This plate lies flush in the deck of a combat robot's nylon body. It holds the top of the weapon's fixed shaft, and the weapon motor behind it. Datum: shaft axis, plate's underside; x aft.

- Shaft: 9.99 mm, ending 3 mm above the underside, with a flat 4.2 mm from its axis on the aft side, 4.6 mm wide between 20° bevels. It must not turn. A hit puts 4,100 N on it, sideways.
- Two steel posts at x 20.5, y ±17.8: 10 mm shoulders under the plate, 6.97 mm pilots 3.7 mm long.
- Motor at x 46.5: its 33 mm base passes through and shifts 0.75 mm each way along x. Its ring is held from above by eight M3 screws on a 43.5 mm circle, the first at 22.5°.
- Three 2.8 mm motor wires, side by side, leave aft below deck level.
- The body's deck is 21.3 mm round the shaft, with flanks opening 38° each side; the plate stays inside it.
- Light; three a year.

One flat plate can tie shaft, posts and motor together, so I cut it by laser from 4 mm 6061-T6, then ream, tap and mill it. Aluminium keeps it at a third of steel's weight, and anodising protects it.

The hit has to pass into nylon over a long edge. The outline is therefore an arrowhead: a 16 mm nose round the shaft, sloping flanks, and two steps a side that face aft. About 5 mm of body remains outside the nose.

The shaft's hole is 10.02 mm with a flat at 4.28 mm, 0.08 mm clear of the shaft's own, so the shaft is keyed. The posts' holes are reamed to 7 mm, with a lead-in from below, where the posts enter. The motor's bore is 37 mm, which leaves 1.25 mm at the end of its slide. The rim screws get threads through the full 4 mm. A way 10 mm wide and 3 mm deep, milled from below, takes the wires and leaves 1 mm of plate above them.

The part in build123d (millimetres):

```python
"""Nose plate. z = 0 is its underside; x = 0 lies 90 mm aft of the shaft's axis."""

import math
from build123d import *

SHAFT_X, MOTOR_X = -90, -43.5
LEAD_IN = 0.3
NOSE_TOP = (21.3, 38, 19)  # the body at the deck: nose radius, angle of the flank, and a blend; the plate uses only the angle
PLATE_T, PLATE_NOSE_R, PLATE_RING_R = 4, 16, 30.5
BARBS = [(-75, 32), (-74.7, 24.7), (-56, 32.8), (-57, 26)]
BARB_R = 0.8
NOSE_BOLTS = [(-69.5, 17.8), (-69.5, -17.8)]
WELL_D = 37
RIM_PCD, RIM_COUNT, RIM_START = 43.5, 8, 22.5
WIRE_WAY_W, WIRE_WAY_H = 10, 3
BEARING_ID = 10
PILOT_HOLE = 7
KEY_FLAT = 4.2
KEY_PLAY = 0.08
KEY_BORE = BEARING_ID + 0.02
KEY_CORNER = 1.6


def polar(radius, angle, centre=(0, 0)):
    return (centre[0] + radius * math.cos(math.radians(angle)), centre[1] + radius * math.sin(math.radians(angle)))


def circle_of(pcd, count, start=0, centre=(0, 0)):
    return [polar(pcd / 2, start + 360 * k / count, centre) for k in range(count)]


def at(places, z, flipped=False):
    return [Location((x, y, z), (180 * flipped, 0, 0)) for x, y in places]


def led_in_hole(d, lead_in=LEAD_IN, depth=None):
    """A hole with a chamfered mouth, at the builder's current places."""
    CounterSinkHole(d / 2, d / 2 + lead_in, depth, counter_sink_angle=90)


def both_sides(points):
    """A closed outline from its half at +y."""
    return list(points) + [(x, -y) for x, y in reversed(points)]


def corners(sketch, points, near=1.0):
    """The sketch's corners at these points, on both sides of the middle."""
    return [v for v in sketch.vertices() if any(math.hypot(v.X - x, abs(v.Y) - abs(y)) < near for x, y in points)]


RIM_HOLES = circle_of(RIM_PCD, RIM_COUNT, RIM_START)


def barbed_outline():
    """The nose plate's arrowhead."""
    touch = polar(PLATE_NOSE_R, 90 + NOSE_TOP[1], (SHAFT_X, 0))
    with BuildSketch() as outline:
        with BuildLine():
            ThreePointArc(touch, (SHAFT_X - PLATE_NOSE_R, 0), (touch[0], -touch[1]))
            Polyline(*both_sides([touch, *BARBS]))
        make_face()
        with Locations((MOTOR_X, 0)):
            Circle(PLATE_RING_R)
        fillet(corners(outline, BARBS, 2), BARB_R)
    return outline.sketch


def key_outline():
    """The nose plate's hole for the shaft's flatted end."""
    with BuildSketch() as outline:
        Circle(KEY_BORE / 2)
        with Locations((KEY_FLAT + KEY_PLAY, 0)):
            Rectangle(KEY_BORE, KEY_BORE, align=(Align.MIN, Align.CENTER), mode=Mode.SUBTRACT)
        fillet([v for v in outline.vertices() if abs(v.Y) > 1], KEY_CORNER)
    return outline.sketch


with BuildPart() as plate:
    extrude(barbed_outline(), PLATE_T, dir=(0, 0, 1))
    extrude(Pos(SHAFT_X, 0) * key_outline(), PLATE_T, dir=(0, 0, 1), mode=Mode.SUBTRACT)
    chamfer(plate.faces().sort_by(Axis.Z)[0].inner_wires()[0].edges(), LEAD_IN)
    with Locations(*at(NOSE_BOLTS, 0, True)):
        led_in_hole(PILOT_HOLE)
    with Locations((MOTOR_X, 0)):
        Hole(WELL_D / 2)
        with Locations(*RIM_HOLES):
            Hole(3 / 2)
        Box(2 * PLATE_RING_R, WIRE_WAY_W, WIRE_WAY_H, align=(Align.MIN, Align.CENTER, Align.MIN), mode=Mode.SUBTRACT)  # way of the phase wires

result = plate.part
```
